Each leg of our cutting table needs an end piece that takes a levelling foot.

- The leg is a mild-steel tube, 45 × 75 mm outside, 2 mm wall, corner radius 4 mm. It ends square, 42 mm above the floor, and your part goes under it.
- The foot stands on the tube's centre line. Its hub ends 14 mm above the floor, and its M12 stud reaches up to 64 mm.
- A lock nut 6 mm high is tightened against your part from below.
- The leg must be able to sink or rise by at least 8 mm from there.
- Load: 1.6 kN downward, from 1,000 N on the table's overhanging corner plus the leg's share of the weight.
- Nothing may stand out past the tube, where shoes and brooms catch.

We need 1,200 a year.

The stud needs a thread that the thin tube can't give, so the tube is closed by a thick plate with an M12 thread through its centre.

The plate is 12 mm thick, one thread diameter. That leaves 42 - 12 - 6 - 14 = 10 mm for lowering. Upward, the stud stays in the full thread for 64 - 42 = 22 mm. At 1.6 kN the stud's core sees about 1,600 / 80 = 20 MPa, so levelling range and thread length set the thickness, not strength.

The outline repeats the tube's, 45 × 75 mm with 4 mm corners, so the plate itself doesn't stand out and the weld runs round the joint. On a square edge, though, the weld's bead would stand out by about 1 mm, and dressing it flush would take much of the weld away. So the plate's upper edge has a 1.5 mm chamfer all round, which the weld fills before it is dressed flush; 0.5 mm of the tube's wall still stands on the plate. S235 welds to the leg without preheating. The outline is laser-cut from plate and chamfered, then the hole is drilled and tapped; the part is coated together with the leg, with a plug in the thread, since paint there would jam the stud.

CAD program (CadQuery, mm):

```python
"""Sole plate. Z counts from its underside, 30 mm above the floor, on the tube's centre line."""

import cadquery as cq

TUBE_W = 45
TUBE_D = 75
TUBE_R = 4
SOLE_T = 12
SOLE_EDGE = 1.5  # chamfered for a weld that is dressed flush
FOOT_M = 12

sole = (
    cq.Workplane("XY")
    .box(TUBE_W, TUBE_D, SOLE_T, centered=(True, True, False))
    .edges("|Z")
    .fillet(TUBE_R)
    .faces(">Z")
    .chamfer(SOLE_EDGE)
    .faces(">Z")
    .workplane(origin=(0, 0, SOLE_T))
    .hole(FOOT_M)
)

result = sole
```
